- Seals a small inspection hatch on a robot's forearm, behind which a toothed belt runs dry.
- The opening is 60 × 40 mm with 12 mm corners, in a flat machined aluminium pad.
- The hatch is a flat steel plate, 3 mm thick and 94 × 56 mm, with corners of about 19 mm.
- Two M5 screws hold it, 39 mm either side of the centre on the long axis.
- Outside: splashing water, dust and some oil, to IP65. Inside: no pressure.
- It is opened now and then to check the belt, and the seal should survive that.
- Two hatches per robot, so 3,000 a year.

Both faces are flat, so a flat gasket does the job and neither part needs a groove. I cut it from 1 mm NBR sheet, which stands oil and water. A steel-rule die is cheap and makes outline, window and holes in one stroke, while a moulded seal would need a costly tool for 3,000 small pieces.

The outline follows the hatch, 94 × 56 mm, so no edge sticks out to be caught. The window follows the opening, 60 × 40 mm, so no rubber hangs in toward the belt. That leaves a band 8 mm wide along the long sides and 17 mm at the ends.

The 5.5 mm screw holes lie in those wide ends, with 6 mm of rubber between hole and window, so water that creeps along a screw is still outside the seal. Fitted, the sheet is pressed to about 0.85 mm. With two screws a 3 mm plate bows a little and presses less midway, so the seal there has to be tested.

The part in OpenSCAD (millimetres):

```openscad
// Hatch gasket.

$fn = 96;

CLEAR = 5.5; // M5 clearance hole
GASKET_T = 1;
WINDOW = [60, 40];
HATCH = [94, 56];
HATCH_SPOTS = [[-39, 0], [39, 0]];

thickness = GASKET_T;
window = true;

module rectangle_rounded(size, r) {
    offset(r = r)
        square([size[0] - 2 * r, size[1] - 2 * r], center = true);
}

// Cuts holes of diameter d at the spots into the sketch.
module pierce(spots, d) {
    difference() {
        children();
        for (p = spots)
            translate(p) circle(d = d);
    }
}

linear_extrude(height = thickness)
    difference() {
        pierce(HATCH_SPOTS, CLEAR)
            rectangle_rounded(HATCH, HATCH[1] / 3);
        if (window)
            rectangle_rounded(WINDOW, 12);
    }
```
